This part turns on a welding robot's waist and carries the whole arm. Datum: waist axis and top face of the waist reducer.

- Waist reducer: 184 mm spigot, 3 mm high; eight M10 on a 204 mm circle, at 22.5, 67.5, 112.5, 142.5, 202.5, 247.5, 292.5 and 337.5 degrees from straight back toward the arm's side, and a 6 mm locating pin at 0.
- Inside: a 165 mm gear, its top 31 mm up. Its 72 x 9 mm bearing starts 36 mm up, with a 65 x 8 mm oil seal above.
- Waist motor, shaft down: face 73 mm up, axis 97.5 mm off, away from the arm; 110 mm pilot, four M8 on 145 mm, 36 mm pinion.
- Shoulder axis: 150 mm ahead, 159 mm up. Reducer face 50 mm to the arm's side; 130 mm pilot, twelve M6 on 145 mm, the first 7.5 degrees below straight back, and a 6 mm locating pin on the same circle, 72 ahead and 9.5 below the axis. An equal motor seats 31 mm behind that face.
- Two 20 mm stop posts in the reducer face, 20 back and 100 below, 97 back and 31 below the shoulder axis.
- Cable clamp: two M5, 44 mm apart fore and aft, on a seat 73 mm up; their middle is 46 mm to the arm's side of the waist axis and 5 mm back.
- Peaks: 1,000 N m shoulder, 1,200 N m waist, 12 kN on a waist stop at 140 mm radius, its top 13 mm up.
- Light; 1,500 a year.

Two motors, two reducers and a gear room in one light body call for a casting: A356, sand cast, heat treated to T6 and milled on its seats from four sides.

The table is 230 mm across and 15 mm thick under the M10 bolts. A cored room 170 mm across clears the gear by 2.5 mm. The waist motor stands on a hollow pedestal whose 40 mm opening lets the 36 mm pinion come out with the motor.

An upright wall carries the shoulder. Motor and reducer seat on its opposite faces, 31 mm apart, on a common axis. The arm pulls this wall sideways, so ribs wrap round the motor, a buttress runs down the arm's side to the table, and a knee supports the floor under the motor.

The stop lug is 16 mm wide at its tip and flares to about 42 mm where it meets the table's edge, which spreads the 12 kN.

The part in CadQuery (millimetres):

```python
"""Turret. The brief's datum face lies at z = 247; -x is ahead, +y the arm's side."""

import math
import cadquery as cq

X, Y, Z = cq.Vector(1, 0, 0), cq.Vector(0, 1, 0), cq.Vector(0, 0, 1)
SHOULDER_OUT, SHOULDER_UP = 150, 406
RANGE = {"J2": (-90, 160)}
DRAFT, STOCK, LEAD = 1, 3, 0.5
GLUE_GAP = 0.03
DOWEL = (6, 8)
WAIST = dict(top=247, pilot=184, case_bolts=204)
TURRET_BOLTS = (22.5, 67.5, 112.5, 142.5, 202.5, 247.5, 292.5, 337.5)
WAIST_MODULE = 1.5
WAIST_PINION = 22
WAIST_WHEEL = 108
WAIST_MOTOR_Y, WAIST_MOTOR_Z = -WAIST_MODULE * (WAIST_PINION + WAIST_WHEEL) / 2, 320
WAIST_STOP = dict(x=140, lug=16)
TABLE_R, TABLE_Z, DOME_R, ROOF_Z, COLLAR_Z = 115, 262, 91, 283, 305
HOOD = [(-233, 352), (-233, 476), (-215, 494), (-88, 494), (-69, 472), (-36, 376), (-36, 276), (-188, 276), (-188, 294)]
HOOD_SIDE = [(-8, 520), (-16, 430), (-31, 352), (-59, 298), (-59, 250), (42, 250), (30, 356), (28, 520)]
REAR_RIB = [(-100, 319), (-24, 319), (-24, 372), (-8, 440), (-8, 530), (-100, 530)]  # what its front edge leaves free, as (y, z)
BUTTRESS = [(-186, 292), (-219, 338), (-219, 364), (-96, 466), (-69, 466), (-34, 388), (-34, 258), (-96, 258), (-108, 266), (-160, 268)]
KNEE = [(88, 258), (113, 258), (113, 264), (150, 266), (178, 278), (88, 278)]  # under the hood's floor
APRON_R, APRON_Z, APRON_POST = 132, (277, 287), (-55, -122)
HOOD_ROOM = [(-218, 348), (-224, 388), (-224, 472), (-213, 483), (-91, 483), (-79, 469), (-58, 380), (-58, 290), (-173, 290)]
SHOULDER_MOTOR_Y, SHOULDER_BOSS_R, HOOD_PAD_Z, HOOD_EDGE = 19, 88, 499, 4
HOOD_PLUGS = [(-188, 32, HOOD_PAD_Z), (-161, 32, HOOD_PAD_Z)]
CLAMP_PITCH = 44
TURRET_CLAMP = (5, 46, WAIST_MOTOR_Z)
SHOULDER = dict(seat=50, pilot=130, sunk=12, bolts=145, m=6, count=12, first=7.5)
SHOULDER_STOP = dict(d=20, sunk=26, posts=(-34, 27))  # posts, from their buffer's middle, in degrees
STOP_X = 18
STOP_Z = 100
MOTORS = {"J1": dict(flange=130, pilot=(110, 6), pcd=145, m=8)}
PITCH = {5: 0.8, 6: 1, 8: 1.25}
CLEAR = {10: 11}
PIPE_SEAL = (65, 8)


def facing(at, out):
    """The plane through a point that looks toward out."""
    return cq.Plane(cq.Vector(at), Y if abs(out.x) > 0.9 else X, out)


def circle_of(at, out, pcd, count, start=0):
    """Points on a bolt circle; count may list the angles."""
    angles = [start + 360 * k / count for k in range(count)] if isinstance(count, int) else count
    plane = facing(at, out)
    return [plane.toWorldCoords((pcd / 2 * math.cos(math.radians(a)), pcd / 2 * math.sin(math.radians(a)))) for a in angles]


def outline(points, radius=0):
    """A polygon with rounded corners."""
    if sum(a[0] * b[1] - a[1] * b[0] for a, b in zip(points, [*points[1:], points[0]])) < 0:
        points = points[::-1]
    sketch = cq.Sketch().polygon([*points, points[0]])
    return sketch.vertices().fillet(radius).reset() if radius else sketch


def oblong(u, v, radius=0):
    return outline([(u[0], v[0]), (u[1], v[0]), (u[1], v[1]), (u[0], v[1])], radius)


def side_plane(y):
    """Sketches on it read (x, z); it looks toward -y."""
    return cq.Workplane("XZ", origin=(0, y, 0))


def block(x, y, z):
    return cq.Workplane().box(x[1] - x[0], y[1] - y[0], z[1] - z[0], centered=False).translate((x[0], y[0], z[0]))


def spun(profile, at=(0, 0, 0), way=Z):
    """The body of revolution of (radius, height) points."""
    body = cq.Workplane("XZ").polyline(profile).close().revolve(360, (0, 0, 0), (0, 1, 0))
    return cq.Workplane(obj=body.val().moved(cq.Location(facing(at, way))))


def boss(at, way, d, length, draft=2):
    """A cast round that narrows from d along its way."""
    return spun([(0, 0), (d / 2, 0), (d / 2 - length * math.tan(math.radians(draft)), length), (0, length)], at, way)


def sink(body, points, way, profile):
    return body.cut(cq.Compound.makeCompound([spun([(0, 0), *profile], at, way).val() for at in points]))


def drill(body, points, way, d, depth):
    return sink(body, points, way, [(d / 2, 0), (d / 2, depth), (0, depth)])


def tap(body, points, way, m, depth, drilled=0):
    core, drilled = m - PITCH[m], drilled or depth + 2 * PITCH[m]
    pilot = [(core / 2, depth), (core / 2, drilled), (0, drilled + 0.3 * core)] if drilled > depth else [(0, depth)]
    return sink(body, points, way, [(m / 2, 0), (m / 2, depth), *pilot])


def ream(body, points, way, d, depth, lead=0.3):
    pilot = [(d / 2 - 0.1, depth), (d / 2 - 0.1, depth + 0.6), (0, depth + 0.6 + 0.3 * (d - 0.2))]
    return sink(body, points, way, [(d / 2 + lead, 0), (d / 2, lead), (d / 2, depth), *pilot])


def bore(body, at, way, d, depth, lead=LEAD):
    """A round seat with its lead-in."""
    return sink(body, [at], way, [(d / 2 + lead, 0), (d / 2, lead), (d / 2, depth), (0, depth)])


TURRET_DOWEL = circle_of((0, 0, WAIST["top"]), Z, WAIST["case_bolts"], [0])


def on_shoulder(y):
    return cq.Vector(-SHOULDER_OUT, y, SHOULDER_UP)


STOP_R = math.hypot(STOP_X, STOP_Z)
BUFFER_ANGLE = 270 + math.degrees(math.atan2(STOP_X, STOP_Z)) + sum(RANGE["J2"]) / 2
SHOULDER_POSTS = circle_of(on_shoulder(SHOULDER["seat"]), -Y, 2 * STOP_R, [BUFFER_ANGLE + angle for angle in SHOULDER_STOP["posts"]])
TURRET_PARTING = 26
WAIST_GREASE = [cq.Vector(66, 0, ROOF_Z + 6), cq.Vector(-20, 72, ROOF_Z + 6)]  # inlet and outlet


def hood_room():
    return side_plane(SHOULDER_MOTOR_Y + 1).placeSketch(outline(HOOD_ROOM, 6)).extrude(80, taper=DRAFT)


def hood():
    """The upright wall of the turret with its ribs round the shoulder motor."""
    wall = side_plane(TURRET_PARTING).placeSketch(outline(HOOD, 7)).extrude(94, both=True, taper=DRAFT)
    wall = wall.intersect(cq.Workplane("YZ").placeSketch(outline(HOOD_SIDE, 15)).extrude(-260))
    front = [e for f in wall.faces().vals() if f.normalAt().y < -0.5 for e in f.Edges()]
    rim = [e for e in front if sum(e.isSame(other) for other in front) == 1]
    return (
        wall.newObject(rim)
        .fillet(HOOD_EDGE)
        .cut(hood_room())
        .cut(cq.Workplane("YZ", origin=(-84, 0, 0)).placeSketch(outline(REAR_RIB, 12)).extrude(60))
    )


def turret_casting():
    half, low, lug = MOTORS["J1"]["flange"] / 2, WAIST["top"] - STOCK, WAIST_STOP["lug"] / 2
    body = hood()
    motor_pad = oblong((-SHOULDER_OUT - half, half - SHOULDER_OUT), (SHOULDER_UP - half, SHOULDER_UP + half), 14)
    body = body.union(side_plane(SHOULDER_MOTOR_Y + 2).placeSketch(motor_pad).extrude(4))
    body = body.union(boss(on_shoulder(TURRET_PARTING), Y, 2 * SHOULDER_BOSS_R - 6, SHOULDER["seat"] + STOCK - TURRET_PARTING))
    body = body.union(side_plane(TURRET_PARTING).placeSketch(outline(BUTTRESS, 6)).extrude(TURRET_PARTING - SHOULDER["seat"], taper=2))
    blend = [(SHOULDER_MOTOR_Y + 2, 286), (SHOULDER_MOTOR_Y + 2, 312), (12, 297), (-6, 286)]
    body = body.union(cq.Workplane("YZ", origin=(-176, 0, 0)).placeSketch(outline(blend)).extrude(124))  # blend from wall to floor
    body = body.union(cq.Workplane(origin=(0, 0, 470)).placeSketch(oblong((-202, -147), (17, 46), 8)).extrude(HOOD_PAD_Z + 2 - 470, taper=DRAFT))
    zero_mark = oblong((-236, -220), (SHOULDER_UP - 14, SHOULDER_UP + 14), 3)
    body = body.union(side_plane(TURRET_PARTING).placeSketch(zero_mark).extrude(-18, taper=2))  # pad for the zero mark
    body = body.union(spun([(0, low), (TABLE_R, low), (TABLE_R, TABLE_Z - 2), (TABLE_R - 3, TABLE_Z + 1), (DOME_R + 3, TABLE_Z + 1), (DOME_R, TABLE_Z + 4), (DOME_R - 1, ROOF_Z + 1),
                            (DOME_R - 7, ROOF_Z + 6), (46, ROOF_Z + 9), (41, COLLAR_Z), (0, COLLAR_Z)]))
    body = body.union(spun(KNEE).intersect(block((-200, 0), (-54, 30), (250, 300))))
    flare = [(-WAIST_STOP["x"] - 10, lug), (14 - WAIST_STOP["x"], lug), (-106, 3.5 * lug), (-90, 3.5 * lug)]
    flare += [(x, -y) for x, y in flare[::-1]]
    body = body.union(cq.Workplane(origin=(0, 0, WAIST["top"] + 1)).placeSketch(outline(flare, 4)).extrude(24))  # lug for the waist stop
    foot = [(58, -50), (58, -96), (20, -120), (-20, -120), (-58, -96), (-58, -50)]
    head = [(61, -40), (61, -138), (36, -156), (-36, -156), (-61, -138), (-61, -40)]
    rise = cq.Location(cq.Vector(0, 0, WAIST_MOTOR_Z - 8 - (TABLE_Z - 5)))
    body = body.union(cq.Workplane(origin=(0, 0, TABLE_Z - 5)).placeSketch(outline(foot, 6), outline(head, 6).moved(rise)).loft(ruled=True))
    flange = oblong((-half, half), (WAIST_MOTOR_Y - half, WAIST_MOTOR_Y + half), 10)
    body = body.union(cq.Workplane(origin=(0, 0, WAIST_MOTOR_Z - 9)).placeSketch(flange).extrude(9 + STOCK))
    # an apron from the hood's floor to the motor's pedestal, with a post and a small rib at its end
    apron = [(70, APRON_Z[0]), (APRON_R, APRON_Z[0]), (APRON_R, APRON_Z[1] - 3), (APRON_R - 4, APRON_Z[1]), (70, APRON_Z[1])]
    body = body.union(spun(apron).intersect(block((-200, APRON_POST[0]), (-200, -50), (250, 300))))
    body = body.union(cq.Workplane(origin=(*APRON_POST, APRON_Z[0])).circle(8).extrude(WAIST_MOTOR_Z - 8 - APRON_Z[0]))
    rib = [(-108, 303), (-108, 315), (-113, 315), (-134, 306), (-134, 303)]
    body = body.union(cq.Workplane("YZ", origin=(-half - 4, 0, 0)).placeSketch(outline(rib, 1)).extrude(14))
    body = body.union(cq.Workplane(facing(cq.Vector(TURRET_CLAMP) + Z * 2, -Z)).placeSketch(oblong((-46, 30), (-8, 8), 6)).extrude(38))
    body = body.cut(spun([(0, low), (85.5, low), (85, ROOF_Z - 3), (82, ROOF_Z), (27, ROOF_Z), (27, COLLAR_Z), (0, COLLAR_Z)]))  # gear room
    body = body.cut(spun([(0, 268), (16, 268), (17, 284), (46, 302), (47, 330), (0, 330)], (0, WAIST_MOTOR_Y, 0)))
    return drill(body, [on_shoulder(0)], Y, 96, 60)


def reducer_bolts(r, at, out):
    """The grease drillings pass between them."""
    return circle_of(at, out, r["bolts"], r["count"], r["first"])


def case_dowel(r, at, out):
    return circle_of(at, out, r["bolts"], [r["first"] + 180 - 180 / r["count"]])


m, seat = MOTORS["J1"], cq.Vector(0, WAIST_MOTOR_Y, WAIST_MOTOR_Z)
half = m["flange"] / 2 + 1
body = turret_casting()

# underside: reducer, bearing of the centre gear, oil seal
body = body.cut(block((-170, 170), (-170, 170), (WAIST["top"] - 10, WAIST["top"])))
body = bore(body, (0, 0, WAIST["top"]), Z, WAIST["pilot"], 4.6)
body = bore(body, (0, 0, ROOF_Z), Z, 72 + GLUE_GAP, 9)
body = bore(body, (0, 0, ROOF_Z + 9), Z, PIPE_SEAL[0], PIPE_SEAL[1] + 1)
body = drill(body, circle_of((0, 0, WAIST["top"]), Z, WAIST["case_bolts"], TURRET_BOLTS), Z, CLEAR[10], TABLE_Z - WAIST["top"])
body = ream(body, TURRET_DOWEL, Z, *DOWEL)

# top: waist motor, bolt seats, grease plugs, cable clamp
body = body.cut(block((-90, 90), (-190, -27), (WAIST_MOTOR_Z, WAIST_MOTOR_Z + 5)))
body = bore(body, seat, -Z, m["pilot"][0], m["pilot"][1] + 2.4)
body = drill(body, [seat - Z * 32], -Z, 40, 22.5)
body = drill(body, [seat - Z * 54.5], -Z, 22, 11)
for top, angles in ((TABLE_Z + 5, TURRET_BOLTS[:4] + TURRET_BOLTS[7:]), (ROOF_Z + 10, TURRET_BOLTS[4:5]), (WAIST_MOTOR_Z - 8, TURRET_BOLTS[5:7])):
    body = drill(body, circle_of((0, 0, top), Z, WAIST["case_bolts"], angles), -Z, 21, top - TABLE_Z)
body = tap(body, circle_of(seat, Z, m["pcd"], 4, 45), -Z, m["m"], 12)
body = body.cut(block((-240, -110), (-20, 80), (HOOD_PAD_Z, HOOD_PAD_Z + 5)))
body = tap(body, HOOD_PLUGS, -Z, 8, 13, 72)
x, y, z = TURRET_CLAMP
body = body.cut(block((x - 33, x + 50), (y - 22, y + 30), (z, z + 4)))
body = tap(body, [(x + s * CLAMP_PITCH / 2, y, z) for s in (-1, 1)], -Z, 5, 10)
body = drill(body, [at + Z * 3 for at in WAIST_GREASE], -Z, 12, 3)
body = tap(body, WAIST_GREASE, -Z, 6, 6, 6)

# shoulder motor
motor_seat = oblong((-SHOULDER_OUT - half, half - SHOULDER_OUT), (SHOULDER_UP - half, SHOULDER_UP + half), 12)
body = body.cut(side_plane(SHOULDER_MOTOR_Y - 2).placeSketch(motor_seat).extrude(-2))
body = bore(body, on_shoulder(SHOULDER_MOTOR_Y), Y, m["pilot"][0], m["pilot"][1] + 2.4)
body = tap(body, circle_of(on_shoulder(SHOULDER_MOTOR_Y), Y, m["pcd"], 4, 45), Y, m["m"], 13)

# shoulder reducer and stops
body = body.cut(block((-270, -50), (SHOULDER["seat"], SHOULDER["seat"] + STOCK), (SHOULDER_UP - 106, 520)))
body = bore(body, on_shoulder(SHOULDER["seat"]), -Y, SHOULDER["pilot"], SHOULDER["sunk"] + 1.6)
body = tap(body, reducer_bolts(SHOULDER, on_shoulder(SHOULDER["seat"]), Y), -Y, SHOULDER["m"], 12)
body = ream(body, case_dowel(SHOULDER, on_shoulder(SHOULDER["seat"]), Y), -Y, *DOWEL)
for at in SHOULDER_POSTS:
    body = bore(body, at, -Y, SHOULDER_STOP["d"], SHOULDER_STOP["sunk"])

result = body
```
